Behind a robot's base, this box leads six cables from the base to a plug socket in its lid, sealed to IP65. From the middle of the cable opening in the base's upright face, the base has four M5 threads on a rectangle 144 mm wide and 90 mm high, an earth screw with its ring terminal 72 mm to one side, which must lie on the bare casting, and a foot 69 mm below; a foam gasket, squeezed to 1.6 mm, seals the box's back to that face; the cables pass a grommet for a 70 mm hole in the middle, and the socket reaches 20 mm in through the lid, whose gasket lies on a 2 mm steel frame on the box's open edge. A battery case stands on the roof, held by M4 screws 40.4 mm out from the box's back at 32.5 mm to each side, and 20.4 mm out at 6 mm to the side away from the earth screw, with a 10 mm cable grommet 21.4 mm out at 16 mm to the other side; 400 a year.

Folded sheet suits 400 boxes a year, since it needs no mould. I cut the blank by laser from 2 mm DC01 steel, fold up four walls, weld the corners shut and the frame on all round, and then powder coat it. These welds leave only the holes and the lid to seal.

The box is 200 mm wide and 136 mm high, so it clears the foot by 1 mm. Its walls end 94 mm from the back, and the frame brings this to 96. About 75 mm then remain between the back and the socket for the cables to spread.

The back has the 70 mm grommet hole, four 5.5 mm screw holes, and a 24 × 14 mm slot round the earth screw. Through that slot the terminal reaches bare metal rather than coated sheet. A 2 mm roof is thin for M4 threads, so its three screw holes are 5.4 mm wide and take self-clinching nuts.

The model, in build123d:

```python
"""Connector box, lying on its back: z = 0 is the back's outer face, 1.6 mm off the base; the roof is toward -y, and the earth screw toward +x."""

from build123d import *

CLEAR = {3: 3.4, 4: 4.5, 5: 5.5, 6: 6.6, 8: 9, 10: 11, 12: 13.5}
WASHER = {4: (4.3, 9, 0.8), 5: (5.3, 10, 1), 6: (6.4, 12, 1.6), 8: (8.4, 16, 1.6)}  # ISO 7089
GASKET_T, SPACER_D, GASKET_GAP = 2.5, *WASHER[6][1:]  # closed-cell foam, squeezed by 36% down to the washers that lie in its holes
CLINCH_SHANK = 5.4
SHEET = 2
BEND_R = 2
SETBACK = BEND_R + SHEET  # from the end of a bend to the outside of its corner


def grid(w, h, x=0.0, y=0.0):
    """The four corners of a rectangle about (x, y)."""
    return [(x + i * w / 2, y + j * h / 2) for i, j in ((1, 1), (-1, 1), (-1, -1), (1, -1))]


TUNNEL_X = -235
BASE_BOX = (200, 136, 96)
BASE_BOX_SPOTS = grid(144, 90)
BASE_EARTH = (72, 0)
HARNESS_GROMMET_D = 70
LUG = (5.3, 8.5, 1.7, 4.8, 9, 11)  # ring terminal M5, bent up: hole, palm, its thickness, barrel, the barrel's place and its top
LUG_SLOT = (24, 14)  # through a box and its gasket, so that the terminal lies on the bare casting
BOX_GAP = 0.2
CASE_X = -255
CASE_SPOTS, CASE_CABLE, CASE_CABLE_D = [(-22, -32.5), (-22, 32.5), (-2, -6)], (-3, 16), 10
UNDER = (Align.CENTER, Align.CENTER, Align.MAX)


def up(x=0.0, y=0.0, z=0.0):
    return Plane((x, y, z), (1, 0, 0), (0, 0, 1))


MIDDLE = [(0, 0)]


def holes(spots, d, plane=Plane.XY, depth=None):
    """Plain holes in the part that is being built: right through, or blind below the plane."""
    with Locations(*[plane.location * Pos(*spot) for spot in spots]):
        Cylinder(d / 2, depth or 1000, align=UNDER if depth else Align.CENTER, mode=Mode.SUBTRACT)


def folded(*corner_points):
    """The section of a strip that is bent at each corner of its middle line."""
    with BuildSketch() as section:
        with BuildLine():
            FilletPolyline(*corner_points, radius=BEND_R + SHEET / 2)
        trace(line_width=SHEET)
    return section.sketch


def channel(plane, section, half, root):
    """A strip with two walls, which are wider than the bends at their root."""
    with BuildPart() as strip:
        extrude(plane * section, half, both=True)
        split(bisect_by=up(z=SETBACK))
        extrude(plane * section, root - SETBACK, both=True)
    return strip.part


def box_body(box):
    """Back and four walls; the corners are welded shut and dressed flush, and their beads are left out"""
    (x, y), top = [(size - SHEET) / 2 for size in box[:2]], box[2] - SHEET
    with BuildPart() as body:
        add(channel(Plane.XZ, folded((-x, top), (-x, SHEET / 2), (x, SHEET / 2), (x, top)), box[1] / 2 - SHEET - BOX_GAP, box[1] / 2))
        add(channel(Plane.YZ, folded((-y, top), (-y, SHEET / 2), (y, SHEET / 2), (y, top)), box[0] / 2, box[0] / 2))
    return body.part


def lug_slot(spot, angle):
    """Round an earth screw and the terminal under it, whose barrel stands at that angle."""
    with BuildSketch() as slot:
        with Locations(Pos(*spot) * Rot(Z=angle) * Pos(LUG[4] / 3, 0)):
            SlotOverall(*LUG_SLOT)
    return slot.sketch


CASE_SEAT = Plane((0, -BASE_BOX[1] / 2, TUNNEL_X - GASKET_GAP - CASE_X), (0, 0, -1), (0, -1, 0))
BASE_LUG_SLOT = lug_slot(BASE_EARTH, 90)

with BuildPart() as box:
    add(box_body(BASE_BOX))
    holes(MIDDLE, HARNESS_GROMMET_D, up(z=SHEET), SHEET)
    holes(BASE_BOX_SPOTS, CLEAR[5], up(z=SHEET), SHEET)
    extrude(BASE_LUG_SLOT, SHEET, mode=Mode.SUBTRACT)
    holes(CASE_SPOTS, CLINCH_SHANK, CASE_SEAT, SHEET)
    holes([CASE_CABLE], CASE_CABLE_D, CASE_SEAT, SHEET)

result = box.part
```
